The torch cleaning unit stands on a post on the roof of the equipment cabinet, and the 3 mm roof is too soft for it. Stiffen the roof from below, using two of these ribs.

The roof spans 1,050 mm between the front and rear walls. From front to rear it is level for the first 28 mm behind the front wall's inner face, then bends down with a radius of 2,250 mm to a slope of 25°. The post is a 50 mm square tube with 4 mm walls, and its centre is 175 mm behind the front wall's inner face. The unit weighs 19 kg. A torch that misses it may push with 200 N in any horizontal direction, 0.47 m above the roof. Hatch openings begin 100 mm below the roof at the front wall and 80 mm below it at the rear. Make 80 a year.

What bends the roof is the push, not the weight: 200 N at 0.47 m is 94 N m. Each rib is therefore a plate on edge, 6 mm thick and 50 mm deep, reaching from wall to wall. It is about 90 times as stiff as a 300 mm strip of the bare roof.

The two ribs stand 44 mm apart between centres, directly under the post's side walls, so the post does not press on unsupported sheet. A push along the ribs gives about 16 N/mm² in each. A push across them loads one rib up and the other down with 2.1 kN, which gives about 125 N/mm². That is the worse case, and S235 bears it.

The upper edge has to follow the curved roof, so the rib is laser-cut rather than sawn from bar. The lower edge runs 50 mm below it, clear of both hatch openings. The rib is welded to the two walls and stitched to the roof along its outer side, which keeps the heat in the thin sheet low.

CAD program (FreeCAD, mm):

```python
"""Roof rib, drawn lying flat: x runs from front to rear, with the front wall's inner face at -435; y is the height above the floor, and z the thickness."""

import math
import FreeCAD as App
import Part
from FreeCAD import Vector

FRONT_Y = -440
BACK_Y = 620
WALL_T = 5
ROOF_T = 3
ROOF_Z = 1632
EAVES_Z = 1385
ROOF = [(BACK_Y, EAVES_Z), (100, ROOF_Z, 2250), (FRONT_Y, ROOF_Z)]
ROOF_RIB_H, ROOF_RIB_T = 50, 6  # from wall to wall under both sides of the service post

# The roof's inner face: a slope at the rear, a bend and a flat
bend_x, bend_z, bend_r = ROOF[1]
slope = math.atan2(bend_z - EAVES_Z, BACK_Y - bend_x)
x = bend_x - ROOF_T * math.tan(slope / 2)
y = bend_z - ROOF_T
r = bend_r - ROOF_T
d = r * math.tan(slope / 2)  # from the corner to the ends of the arc

x0, x1 = FRONT_Y + WALL_T, BACK_Y - WALL_T
top = [
    Vector(x1, y - (x1 - x) * math.tan(slope), 0),
    Vector(x + d * math.cos(slope), y - d * math.sin(slope), 0),
    Vector(x - d + r * math.sin(slope / 2), y - r + r * math.cos(slope / 2), 0),
    Vector(x - d, y, 0),
    Vector(x0, y, 0),
]
low = [p - Vector(0, ROOF_RIB_H, 0) for p in top]

profile = Part.Wire([
    Part.LineSegment(top[0], top[1]).toShape(),
    Part.Arc(top[1], top[2], top[3]).toShape(),
    Part.LineSegment(top[3], top[4]).toShape(),
    Part.LineSegment(top[4], low[4]).toShape(),
    Part.LineSegment(low[4], low[3]).toShape(),
    Part.Arc(low[3], low[2], low[1]).toShape(),
    Part.LineSegment(low[1], low[0]).toShape(),
    Part.LineSegment(low[0], top[0]).toShape(),
])
rib = Part.Face(profile).extrude(Vector(0, 0, ROOF_RIB_T))

result = rib
Part.show(result)
```
